We need a small stop for the axles that form the rails of a toy robot's feet. The axle is a cross, 4.75 mm over the tips with arms 1.85 mm wide, and its centre runs 3.85 mm above the floor. On the outer rail the stop sits right behind a beam that is pushed onto the same axle, and keeps the axle from creeping forward through it. The foot's drag on the floor puts at most 2.4 N on it. On the inner rail it sits free, 4 mm from the next piece. Children push it on and pull it off with their fingers, again and again. Each robot has four, so 200,000 a year.

The floor sets the outside. With the axle's centre 3.85 mm up, a radius of 3.6 mm leaves 0.25 mm, so the stop never becomes the point that the foot stands on.

It is 3.9 mm long, half a module of the 8 mm system, and needs no more for 2.4 N. The cross hole runs right through. Two opposite tips are 4.72 mm apart and squeeze the 4.75 mm axle, while the other two stand at 4.80 mm and stay clear. The ring can then spring oval, which keeps the push within a child's reach.

Two rims of 1.1 mm stand at the ends, with a waist of 6.6 mm diameter between them. That still leaves 0.9 mm outside the tips of the hole. I mould it in ABS, with one polished slide for the hole, which has no draft because it grips.

CAD program (build123d, mm):

```python
"""Half bush."""

from functools import cache
from build123d import *

PITCH = 8
GAP = 0.2  # between neighbours
MODULE = PITCH - GAP
HALF = MODULE / 2
LEAD_IN = 0.3
CROSS_D = 4.8  # over the tips of a cross hole
CROSS_GRIP = 4.72  # over the two tips that alone grip the axle, so that the hub springs and a finger pushes it on
CROSS_ARM = 1.88
BUSH_R, BUSH_WAIST_R, BUSH_RIM = 3.6, 3.3, 1.1
ALONG_X = (0, 90, 0)
CUT = Mode.SUBTRACT


@cache
def cross_section(tips=CROSS_D, arm=CROSS_ARM, grip=CROSS_GRIP):
    with BuildSketch() as cross:
        Rectangle(PITCH, arm)
        Circle(grip / 2, mode=Mode.INTERSECT)
        Rectangle(arm, PITCH)
        Circle(tips / 2, mode=Mode.INTERSECT)
    return cross.sketch


@cache
def cross_hole(length=MODULE):
    """A hole along z that grips a cross axle."""
    with BuildPart() as hole:
        extrude(cross_section(), amount=length / 2, both=True)
    return hole.part


length = HALF

end, step = length / 2, length / 2 - BUSH_RIM
side = [(end, 0), (end, BUSH_R), (step, BUSH_R), (step - LEAD_IN, BUSH_WAIST_R)]
with BuildPart() as part:
    with BuildSketch():
        Polygon(*side, *[(-x, r) for x, r in reversed(side)], align=None)
    revolve(axis=Axis.X)
    add(cross_hole(length), rotation=ALONG_X, mode=CUT)

result = part.part
```
